A rover's front wheel and its motor hang from a bracket, and the bracket must steer 90° each way. Your part is the pivot between bracket, bearings and servo. Ten a year.

Heights are from the bracket's top face, on the steering axis:

- The bracket has a flat-floored recess, 19 mm across and 1.5 deep, with 4.5 mm of metal below it that can be reached from underneath.
- Two 17 mm bore bearings sit in a fixed plate. Their outer faces are at 1.0 and 15.2 mm, and their inner rings measure 19.7 mm outside.
- The servo's disc horn has its face at 18.1 mm, with two 2 mm holes 13 mm apart.
- Above the upper bearing, 30 mm diameter is free up to 17 mm, and 22 mm diameter beyond that.

The servo gives up to 0.75 N m. A wheel that hits a step brings 175 N at the axle, 44.9 mm below datum, and none of that side load may reach the servo. The wheel must not drop when the rover is lifted.

The servo should pass on torque and nothing else, so the top stops 0.5 mm short of the horn. Two 2 mm pins, 13 mm apart, reach across the gap. Each carries 0.75 / 0.013 = 58 N.

The piece is turned from stainless 303, which needs no plating on its bearing seat. An 18.98 mm collar fits the recess and takes side load directly. It stands 1 mm proud and carries the lower bearing on its inner ring only.

Four M3 screws on an 11 mm circle come up from below. The step's blow makes 175 x 43.4 = 7.6 N m at the recess floor, about 240 N on the most loaded screw.

The journal is 16.99 mm and 14.3 long, which leaves 0.1 mm over the bearings. The 1 mm circlip has another 0.1 mm in its 1.1 mm groove, so the end play is 0.2 mm. Above it a groove takes a 17 mm circlip, which carries the wheel when the rover is lifted and lets the whole unit drop out for service.

The model, in FreeCAD:

```python
"""Kingpin. z = 0 is the collar's underside, on the floor of the bracket's recess: 1.5 mm below the bracket's top face. z points up."""

import math
import FreeCAD as App
import Part
from FreeCAD import Vector

PITCH = {2: 0.4, 3: 0.5, 4: 0.7, 5: 0.8, 6: 1, 8: 1.25, 22: 1}
LEAD_IN = 0.3
SLIP = 0.01                        # comes off a shaft that is pushed into a bearing or a reamed hub
NIP = 0.01                         # comes off the seat of a bearing or a dowel
END_PLAY = 0.1
F6803_BORE, F6803_FLANGE_T = 17, 1.1
HORN_R = 6.5
Z = Vector(0, 0, 1)


def polar(radius, angle, centre=(0, 0)):
    return (centre[0] + radius * math.cos(math.radians(angle)), centre[1] + radius * math.sin(math.radians(angle)))


def circle_of(pcd, centre=(0, 0), count=4, start=45):
    return [polar(pcd / 2, start + k * 360 / count, centre) for k in range(count)]


def blind(kind, d, points, along, depth):
    return [(kind, d, Vector(*p), along, depth) for p in points]


def drill_size(kind, d):
    """The drill that goes in first."""
    if kind == "tap":
        return round(d - PITCH[d], 1)
    return round(d - (0.2 if d < 9 else 0.3), 1)


def drill_depth(kind, d, depth):
    """To the end of the drill's full diameter: a blind tap needs three pitches more, a reamer a millimetre."""
    return depth + (3 * PITCH[d] if kind == "tap" else 1)


def mouth_size(kind, d):
    return d + 2 * LEAD_IN if kind == "ream" else d


def revolved(points):
    """A round piece about z, from the (radius, z) points of its half section."""
    corners = [Vector(r, 0, z) for r, z in points]
    section = Part.Face(Part.makePolygon(corners + corners[:1]))
    return section.revolve(Vector(0, 0, 0), Z, 360)


def cut_holes(piece, holes):
    """Cuts a table of holes in the piece."""
    tools = []
    for kind, d, at, along, depth in holes:
        r = d / 2
        core, mouth, deep = drill_size(kind, d) / 2, mouth_size(kind, d) / 2, drill_depth(kind, d, depth)
        points = [(0, 0), (mouth, 0), (r, mouth - r), (r, depth),
                  (core, depth), (core, deep), (0, deep + core / math.tan(math.radians(59)))]
        tool = revolved(dict.fromkeys(points))
        tool.Placement = App.Placement(at, App.Rotation(Z, along))
        tools.append(tool)
    return piece.cut(tools)


def stepped(steps, chamfer=LEAD_IN):
    """The outside of a turned piece as (radius, z), from its (diameter, length) steps; both ends are chamfered."""
    points, z = [], 0
    for d, length in steps:
        points += [(d / 2, z), (d / 2, z + length)]
        z += length
    first, last = points[0][0], points[-1][0]
    return [(first - chamfer, 0), (first, chamfer), *points[1:-1], (last, z - chamfer), (last - chamfer, z)]


def turned(outside):
    return revolved([(0, outside[0][1]), *outside, (0, outside[-1][1])])


STEER_PLATE_T = 8
STEER_BOSS_H = 4
STEER_SEAT_L = STEER_PLATE_T + STEER_BOSS_H
KINGPIN_COLLAR_D, KINGPIN_RECESS, KINGPIN_GAP, KINGPIN_PCD = 19, 1.5, 1, 11
CIRCLIP_GROOVE_D = 16.2
CIRCLIP_GROOVE_W = 1.1
KINGPIN_RIM = 1.2
KINGPIN_JOURNAL = STEER_SEAT_L + 2 * F6803_FLANGE_T + END_PLAY
KINGPIN_GROOVE_Z = KINGPIN_RECESS + KINGPIN_GAP + KINGPIN_JOURNAL
KINGPIN_L = KINGPIN_GROOVE_Z + CIRCLIP_GROOVE_W + KINGPIN_RIM
KINGPIN_OUTSIDE = stepped([(KINGPIN_COLLAR_D - 2 * SLIP, KINGPIN_RECESS + KINGPIN_GAP), (F6803_BORE - SLIP, KINGPIN_JOURNAL), (CIRCLIP_GROOVE_D, CIRCLIP_GROOVE_W),
                           (F6803_BORE - SLIP, KINGPIN_RIM)])
DRIVE_PIN_D = 2
DRIVE_PINS = [(-HORN_R, 0), (HORN_R, 0)]
KINGPIN_HOLES = [*blind("tap", 3, [(x, y, 0) for x, y in circle_of(KINGPIN_PCD)], Z, 6.5),
                 *blind("ream", DRIVE_PIN_D - NIP, [(x, y, KINGPIN_L) for x, y in DRIVE_PINS], Vector(0, 0, -1), 3)]


def make_kingpin():
    return cut_holes(turned(KINGPIN_OUTSIDE), KINGPIN_HOLES)


result = make_kingpin()
Part.show(result)
```
